The base carries a small bench-top robot arm and houses its first joint. Heights are from the bench, angles from +x seen from above.

- Joint cartridge: 54 mm diameter, lowered in from the top. Its mounting face rests 54.8 mm up; behind that it is 42.6 mm across. Four M2.5 screws come from below on a 48 mm circle at 45, 135, 200 and 315°, with a 3 mm pin, 2.8 mm out, at 340°.
- The turning shoulder above is 60 mm across and starts at 84.5 mm.
- Bench: eight M3 screws from above, on a 73 mm circle, first at 22.5°.
- Power socket: M12 × 1 thread, 15 mm collar, facing outward at 45°, 10 mm up.
- Two board posts and an earth screw, M2, hang from 18 mm up at 29.6 mm radius: -58, 8 and 68°.

Loads: 28 N m tilting, 19 N m twisting. Foot and socket stay inside a 110 mm circle. Dry room. 300 a year.

Nearly everything here is round about one axis, so I turn the base from a 6061 slug, then mill and drill it. Paint finishes the outside.

The barrel is 60 mm across, flush with the shoulder, and leaves 3 mm of wall round the 54 mm bore. It ends at 83.9 mm, which gives a 0.6 mm seam. A 3.2 mm ledge with a 43 mm bore takes the cartridge. If its pin alone held 19 N m, it would press on the ledge with 790 N, or 94 MPa over 3 × 2.8 mm.

A cone with a 3 mm blend widens the barrel to an 82 mm foot. The bench screws sit in 6 mm counterbores, with 16 mm of metal under their heads. Tilting loads the worst one by 4 × 28 / (8 × 0.073) = 192 N, which is little for an M3.

Inside the foot, a room 65 mm wide and 18 mm high holds the board. The socket gets a flat spot face and 7 mm of thread. There are 14 mm notches front and rear.

The part in build123d (millimetres):

```python
"""Base."""

import math
from dataclasses import dataclass, replace
from build123d import *

SHOULDER_HEIGHT = 126  # bench to the axis of the arm's second joint
BIG_D = 60
SEAM = 0.6  # gap between two links
EDGE = 0.3  # lead-in chamfer
MARK_D, MARK_DEPTH, MARK_LENGTH = 1.5, 0.2, 2.2  # index marks beside the seams
PITCH = {1.6: 0.35, 2: 0.4, 2.5: 0.45, 3: 0.5, 5: 0.8, 8: 0.5, 10: 0.5, 12: 1}
CORE = {1.6: 1.25, 2: 1.6, 2.5: 2.05, 3: 2.5, 5: 4.2, 12: 11}
CLEAR = {1.6: 1.8, 2: 2.2, 2.5: 2.7, 3: 3.4}
RECESS = {2: 4.2, 2.5: 5, 3: 6}
BLIND_THREAD = 4.5  # depth of the M2 threads in the links
SEAL_W = 2
CAP_Z, CAP_T = 4.3, 2
OUTPUT_Z = CAP_Z + CAP_T  # front of the crossed roller bearing
CLAMP_T = 1.5
TIP_ROOM = 0.5
TUBE_Z = 1
SLIP_RING_L = 16
BALL_W = 4
LIP_T = 1
FRONT_LIP_T = 0.8
WAVE_H = 0.8
SHIELD_T = 4.2
CASE_FLANGE_T = 3
WINDING_GAP = 0.6
MOUNT_ANGLES = (45, 160, 225, 315)
MOUNT_PIN_D = 3
MOUNT_PIN_ANGLE = 20
LEAD_NOTCH_D = 20
LEAD_NOTCH_R = 21
TUBE_END = 0.7
CARRIER_H = 6


@dataclass(frozen=True)
class Module:
    d: float  # outside
    flange_d: float  # output flange
    link_pcd: float
    screw: float  # link and cup screws, 12.9, and cup pins
    land_d: float
    journal_l: float
    bearing_d: float  # crossed roller bearing
    bearing_w: float
    seal_d: float
    spline_d: float  # circular spline
    spline_w: float
    pitch_d: float  # flexspline
    cup_l: float
    boss_d: float
    boss_t: float
    shim_t: float  # friction shim under the boss
    cup_pcd: float
    cup_screw_l: float
    tie: float  # tie screws
    tie_l: float
    tie_pcd: float
    stator_d: float  # frameless motor
    stack: float
    winding: float
    gap_d: float
    rotor_bore: float
    case_d: float
    brake_l: float
    brake_screw_l: float
    board_screw_l: float
    ledge_d: float  # bore of the ledge in the link
    mount_pcd: float
    motor_torque: float  # N m, all day
    rated: float  # N m at the output
    peak: float

    journal_z = property(lambda m: OUTPUT_Z + m.journal_l)  # its end
    cup_z = property(lambda m: OUTPUT_Z + m.bearing_w + CLAMP_T)
    boss_z = property(lambda m: m.cup_z + m.boss_t)
    cup_thread = property(lambda m: m.journal_z - m.boss_z + m.cup_screw_l + TIP_ROOM)
    shield_z = property(lambda m: m.cup_z + m.cup_l)
    spline_z = property(lambda m: m.shield_z - m.spline_w)
    nose_z = property(lambda m: m.spline_z + 0.3 + SEAL_W)  # of the rotor shaft
    case_z = property(lambda m: m.shield_z + SHIELD_T)
    ledge_z = property(lambda m: m.case_z + CASE_FLANGE_T)
    front_ball_z = property(lambda m: m.shield_z + FRONT_LIP_T)
    clip_z = property(lambda m: m.front_ball_z + BALL_W)
    stack_z = property(lambda m: m.case_z + WINDING_GAP + m.winding)
    rotor_l = property(lambda m: m.stack + 1)
    rotor_z = property(lambda m: m.stack_z + (m.stack - m.rotor_l) / 2)
    rear_ball_z = property(lambda m: m.rotor_z + m.rotor_l + 0.8)
    wall_z = property(lambda m: m.stack_z + m.stack + m.winding + WINDING_GAP)
    rear_z = property(lambda m: m.rear_ball_z + BALL_W + WAVE_H + LIP_T)
    brake_seat = property(lambda m: m.brake_screw_l - 3)
    carrier_z = property(lambda m: m.rear_z + m.brake_l)
    tube_end = property(lambda m: m.carrier_z + TUBE_END)
    liner_l = property(lambda m: m.tube_end - SLIP_RING_L - 0.2 - TUBE_Z)
    board_z = property(lambda m: m.carrier_z + CARRIER_H)
    lead_r = property(lambda m: (m.stator_d + m.gap_d) / 4)
    pilot_d = property(lambda m: m.d - 2)  # of the motor case on the end shield
    room_d = property(lambda m: m.d - 0.5)  # behind the ledge


LARGE = Module(d=54, flange_d=34, link_pcd=28, screw=3, land_d=24, journal_l=4.8, bearing_d=36, bearing_w=8, seal_d=30,
               spline_d=50, spline_w=6, pitch_d=35.6, cup_l=14.7, boss_d=23, boss_t=3, shim_t=0.15, cup_pcd=15, cup_screw_l=14, tie=3, tie_l=30, tie_pcd=44,
               stator_d=40, stack=8, winding=3.6, gap_d=25.5, rotor_bore=17, case_d=42.6, brake_l=12, brake_screw_l=12, board_screw_l=22, ledge_d=43, mount_pcd=48,
               motor_torque=0.1, rated=7, peak=19)
LONG = replace(LARGE, cup_l=24.5, tie_l=40, stack=18, motor_torque=0.21, rated=14, peak=28)  # lifts the whole arm
FLOOR_T, LEDGE_T = 4.2, 3.2  # wall that is screwed to an output flange; ledge that holds a module
LAND_W = 41  # between lands for cover screws; the base has none
FOOT_D, FOOT_WALL, FOOT_TOP, FOOT_BLEND = 82, 20.5, 30.5, 3
FOOT_PCD, FOOT_HOLES, FOOT_SEAT = 73, 8, 16
FOOT_ROOM_D, FOOT_ROOM_H = 65, 18
NOTCH_W, NOTCH_H, NOTCH_R, NOTCH_FLARE = 14, 12.5, 6, 3
INLET_ANGLE, INLET_Z, INLET_SEAT, INLET_D = 45, 10, 39.5, 15  # M12 socket at the back of the foot
SHELF_R = 29.6
POST_ANGLES = (-58, 8)
EARTH_ANGLE = 68


@dataclass(frozen=True)
class Knee:
    """A housing that turns a corner: its neck comes up the z axis, its barrel leaves along x."""
    d: float
    neck: float  # from the corner to the seams
    barrel: float
    neck_blend: float  # from the corner to where the bend begins
    barrel_blend: float
    full: float  # weight of the bend's conic: 1 is a parabola
    face: float  # to the output face that carries it
    output: float  # to the output face of its own module
    clock: float  # turns that module, so that its sockets face the opening
    opening: tuple  # edge of the cover: x, z, radius
    lip: float  # z at which the cover's screw recesses open, with 0.8 of wall left
    below: Module
    inside: Module

    rim = property(lambda k: k.face - FLOOR_T)
    screw_r = property(lambda k: k.d / 2 - 5)


SHOULDER = Knee(BIG_D, 41.5, 83, 38, 38, 1, 33.5, 103.8, 120, ((4, -29.3, 4.5), (4, -7, 5), (41, 2, 12)), -15, LARGE, LONG)
MOTOR_ANGLE = 120
UP = (Align.CENTER, Align.CENTER, Align.MIN)
DOWN = (Align.CENTER, Align.CENTER, Align.MAX)


def polar(r, angle, z=0):
    return Vector(r * math.cos(math.radians(angle)), r * math.sin(math.radians(angle)), z)


def circle_of(pcd, angles, z=0):
    """Places on a bolt circle, at the given angles or so many evenly spaced."""
    if isinstance(angles, int):
        angles = [360 * k / angles for k in range(angles)]
    return [Pos(polar(pcd / 2, angle, z)) for angle in angles]


def half_section(*corners):
    """Sketch to revolve about z, from corners (diameter, z) or (diameter, z, chamfer)."""
    spots, points = [Vector(c[0] / 2, c[1]) for c in corners], []
    for k, corner in enumerate(corners):
        neighbours = (spots[k - 1], spots[(k + 1) % len(spots)])
        points += [spots[k] + (n - spots[k]).normalized() * corner[2] for n in neighbours] if len(corner) > 2 else [spots[k]]
    with BuildSketch(Plane.XZ) as sketch:
        with BuildLine():
            Polyline(*points, close=True)
        make_face()
    return sketch.sketch


def outline(corners, plane=Plane.XY):
    """Sketch from corners (x, y) or (x, y, radius)."""
    if sum(a[0] * b[1] - a[1] * b[0] for a, b in zip(corners, [*corners[1:], corners[0]])) < 0:
        corners = corners[::-1]
    with BuildSketch(plane) as sketch:
        Polygon(*[c[:2] for c in corners], align=None)
        for x, y, radius in (c for c in corners if len(c) > 2):
            fillet(sketch.vertices().sort_by_distance((x, y, 0))[0], radius)
    return sketch.sketch


def both_sides(corners):
    """A half outline, completed about the y axis."""
    return [*corners, *[(-c[0], *c[1:]) for c in reversed(corners)]]


def tapped(d, depth):
    """Cutter for a blind thread that goes down from z = 0, with its deeper core hole."""
    end = depth + 3 * PITCH[d]
    with BuildPart() as hole:
        revolve(half_section((0, 0), (d, 0), (d, -depth), (CORE[d], -depth), (CORE[d], -end), (0, -end - 0.3 * CORE[d])), Axis.Z)
    return hole.part


def index_mark(at, outward, along):
    """Cutter for an index mark that begins at a seam."""
    start = Vector(at) + Vector(outward) * (MARK_D / 2 - MARK_DEPTH)
    with BuildPart() as mark:
        with BuildSketch(Plane(start, x_dir=along, z_dir=Vector(along).cross(Vector(outward)))):
            SlotCenterToCenter(2 * MARK_LENGTH, MARK_D)
            split(bisect_by=Plane.XZ, keep=Keep.BOTTOM)
        revolve(axis=Axis(start, along))
    return mark.part


def module_seat(m, mouth, back, lands=False):
    """Cutter for a module's bore, ledge and mounting holes, in the module's frame. Lands leave metal for cover screws."""
    behind = m.ledge_z + LEDGE_T
    with BuildPart() as seat:
        revolve(half_section((0, mouth), (m.d + 2 * EDGE, mouth), (m.d, mouth + EDGE), (m.d, m.ledge_z), (m.ledge_d, m.ledge_z, EDGE),
                             (m.ledge_d, behind), (0, behind)), Axis.Z)
        with BuildSketch(Plane.XY.offset(behind)) as room:
            Circle(m.room_d / 2)
            if lands:
                Rectangle(m.d, LAND_W, mode=Mode.INTERSECT)
                fillet([v for v in room.vertices() if abs(v.Y) > 1], 9)
        extrude(amount=back - behind)
        with Locations(*circle_of(m.mount_pcd, MOUNT_ANGLES, m.ledge_z)):
            Cylinder(CLEAR[2.5] / 2, LEDGE_T, align=UP)
        with Locations(polar(m.mount_pcd / 2, MOUNT_PIN_ANGLE, m.ledge_z)):
            Cylinder(MOUNT_PIN_D / 2, LEDGE_T, align=UP)
        if m.ledge_d < 2 * LEAD_NOTCH_R:  # lets a module in with its motor plugged
            with Locations(polar(LEAD_NOTCH_R - LEAD_NOTCH_D / 2, MOTOR_ANGLE, m.ledge_z)):
                Cylinder(LEAD_NOTCH_D / 2, LEDGE_T, align=UP)
    return seat.part


def frame(origin, back, x):
    return Plane(origin, x_dir=x, z_dir=back).location


J1_IN_BASE = frame((0, 0, SHOULDER_HEIGHT - SHOULDER.face), (0, 0, -1), (1, 0, 0))
INLET_AT = frame(polar(INLET_SEAT, INLET_ANGLE, INLET_Z), polar(1, INLET_ANGLE), (0, 0, 1))
BASE_TOP = SHOULDER_HEIGHT - SHOULDER.neck - SEAM
BASE_MARKS = [((0, -BIG_D / 2, BASE_TOP), (0, -1, 0), (0, 0, -1))]

face = J1_IN_BASE.position.Z
with BuildPart() as base:
    revolve(half_section((0, FOOT_ROOM_H), (FOOT_ROOM_D, FOOT_ROOM_H), (FOOT_ROOM_D, 0, EDGE), (FOOT_D, 0, EDGE), (FOOT_D, FOOT_WALL),
                         (BIG_D, FOOT_TOP), (BIG_D, BASE_TOP, EDGE), (0, BASE_TOP)), Axis.Z)
    fillet(base.edges().filter_by(GeomType.CIRCLE).filter_by_position(Axis.Z, FOOT_TOP - 0.1, FOOT_TOP + 0.1), FOOT_BLEND)
    add(J1_IN_BASE * module_seat(LARGE, face - BASE_TOP, face), mode=Mode.SUBTRACT)
    notch = both_sides([(NOTCH_W, -1), (NOTCH_W, 0), (NOTCH_W / 2, 0, NOTCH_FLARE), (NOTCH_W / 2, NOTCH_H, NOTCH_R)])
    extrude(outline(notch, Plane.XZ), FOOT_D, both=True, mode=Mode.SUBTRACT)
    with Locations(Pos(Z=FOOT_TOP)), PolarLocations(FOOT_PCD / 2, FOOT_HOLES, 180 / FOOT_HOLES):
        CounterBoreHole(CLEAR[3] / 2, RECESS[3] / 2, FOOT_TOP - FOOT_SEAT)
    with Locations(INLET_AT):
        Cylinder(INLET_D / 2 + 0.5, 3, align=UP, mode=Mode.SUBTRACT)
        Cylinder(12 / 2, 10, align=DOWN, mode=Mode.SUBTRACT)
    for place in circle_of(2 * SHELF_R, [*POST_ANGLES, EARTH_ANGLE], FOOT_ROOM_H):
        add(place * Rot(X=180) * tapped(2, BLIND_THREAD), mode=Mode.SUBTRACT)
    add(index_mark(*BASE_MARKS[0]), mode=Mode.SUBTRACT)

result = base.part
```
